- Holds one of the three servos that tilt a helicopter's swashplate.
- Datum: mast axis and the gearbox cover's top face. x runs outward, y sideways, z up, in mm.
- Servo output axis: parallel to y, at x = 46, z = 30.
- Servo body: 30 wide in x, from z = 15 to 81. Its flange bears on a face at y = 26, from the mast's side, with M4 screws at x = 37 and 55, z = 10 and 86.
- Cover: M4 threads at (33, 40) and (51, 40).
- The mast tower's base is 36 in radius and 5 high.
- At stall the servo pulls 250 N up or down at x = 70, y = 0.
- Engine vibration and spray mist.
- 900 a year, three to a machine.

The pull acts 26 mm to one side of the mounting face, so the bracket must resist tipping as well as lift. I mill it from a 6061 block as an L: a 6 mm foot and an 8 mm upright, 39 mm wide and 92 mm high. A bent sheet this thick would have its bend just where the servo's lower screws sit.

The servo passes through a window with 0.3 mm to spare all round. That leaves two side strips of 4.2 × 8 mm. Tipping puts about 99 N on the top screws, 71 mm above the window's lower edge: 7,060 / 90 = 78 MPa. Sideways racking adds about 55 MPa, and the sum is half of yield.

Four threaded holes take the flange, and two 4.5 mm holes the cover screws. The foot's inner corner lies 37.1 mm from the mast axis, just clear of the tower.

The part in CadQuery (millimetres):

```python
"""Servo bracket."""

import cadquery as cq

BOOM_Z = 385
CASE_TOP = 33
COVER_Z = BOOM_Z + CASE_TOP + 5
SWASH_Z = 553
SWASH_DROP = 12
SWASH_R = 70
HORN = 24
SERVO_LINK = 88
BIG_LUGS = [(x, y) for x in (-20, 56) for y in (-9, 9)]
SERVO_R, SERVO_Z, BRACKET_SCREWS = SWASH_R - HORN, SWASH_Z - SWASH_DROP - SERVO_LINK, [(33, 40), (51, 40)]

z = SERVO_Z - COVER_Z

bracket = (
    cq.Workplane("YZ", origin=(SERVO_R - 19.5, 0, 0))
    .polyline([(26, 0), (46, 0), (46, 6), (34, 6), (34, z + 62), (26, z + 62)])
    .close()
    .extrude(2 * 19.5)
)

window = (
    cq.Workplane("XY", origin=(SERVO_R, 30, z + 18))
    .box(2 * 15.3, 8, 2 * 33.3)
    .edges("|Y")
    .fillet(3.2)
)

lug_holes = (
    cq.Workplane("XZ", origin=(SERVO_R, 26, z))
    .pushPoints([(r, up) for up, r in BIG_LUGS])
    .circle(4 / 2)
    .extrude(-8)
)

screw_holes = cq.Workplane("XY").pushPoints(BRACKET_SCREWS).circle(4.5 / 2).extrude(6)

result = bracket.cut(window).cut(lug_holes).cut(screw_holes)
```
